Under a robot vacuum, just ahead of the brush roller, an opening gives access to the roller's motor and needs a cover flush with the belly, 10 mm above the floor. Measured from the opening's front right corner, it runs 26.3 mm back and 75.3 mm to the left. Two seats lie 5 mm inside the belly's outer face, at 22.3 back and 69 left, and at 10.3 back and 16 left; each has a pilot hole for a 2.2 mm thread-forming screw with a 4.2 × 1.8 mm head.

Between 43.9 and 48.1 mm left, a moving arm comes within 4.6 mm of the outer face. The cover carries no load but meets dust, hair and damp floors, and nothing may stand proud to catch on rugs. Yearly need: 50,000.

A flat cover without load can be a plain ABS moulding. I make it a plate 25.7 × 74.7 × 2 mm, which leaves about 0.3 mm at the long edges and at the ends. At 2 mm it stays 2.6 mm clear of the moving arm.

With the robot lying underside up, the seats are 5 mm down, so two round bosses, 7 mm across, reach 3 mm below the plate. Each is hollow from outside, 5 mm wide, down to a 1.5 mm floor with a 2.6 mm hole. The screw head sits on that floor with its top 1.7 mm below the belly, so it can't catch. Both bosses miss the arm's path.

Everything draws in one direction, so the mould needs no slides. The gate goes on a long edge, where the gap hides its mark.

The model, in CadQuery:

```python
"""Motor cover, underside up: x runs toward the robot's rear, y to its left, z toward the floor.

The opening's front right corner is at x = -27.3, y = -72; the belly's outer face is at z = 86.
"""

from math import radians, tan
import cadquery as cq

DRAFT = 0.7
WALL = 2
SMALL = 2.2
BELLY = 86
SEAT_Z = 81  # the seats that the bosses rest on
HATCH, HATCH_SCREWS = (-27, -1.3, -71.7, 3), [(-5, -3), (-17, -56)]


def taper(height, draft=DRAFT):
    return abs(height) * tan(radians(draft))


def cones(points, d0, d1, z0, z1):
    cone = cq.Solid.makeCone(d0 / 2, d1 / 2, z1 - z0)
    return (
        cq.Workplane("XY", origin=(0, 0, z0))
        .pushPoints(points)
        .eachpoint(lambda loc: cone.moved(loc))
    )


def bosses(points, d, tip, root):
    """Round bosses, d across at the tip."""
    return cones(points, d, d + 2 * taper(root - tip), tip, root)


def holes(points, d, mouth, floor):
    return cones(points, d - 2 * taper(mouth - floor), d, floor, mouth)


def clearance(points, screw, z0, z1):
    return (
        cq.Workplane("XY", origin=(0, 0, z0))
        .pushPoints(points)
        .circle((screw + 0.4) / 2)
        .extrude(z1 - z0)
    )


x0, x1, y0, y1 = HATCH

result = (
    cq.Workplane("XY", origin=((x0 + x1) / 2, (y0 + y1) / 2, BELLY - WALL))
    .rect(x1 - x0, y1 - y0)
    .extrude(WALL)
    .edges("|Z")
    .fillet(1)
    .union(bosses(HATCH_SCREWS, 7, SEAT_Z, BELLY - WALL))
    .cut(holes(HATCH_SCREWS, 5, BELLY + 1, SEAT_Z + 1.5))
    .cut(clearance(HATCH_SCREWS, SMALL, SEAT_Z - 1, BELLY))
)
```
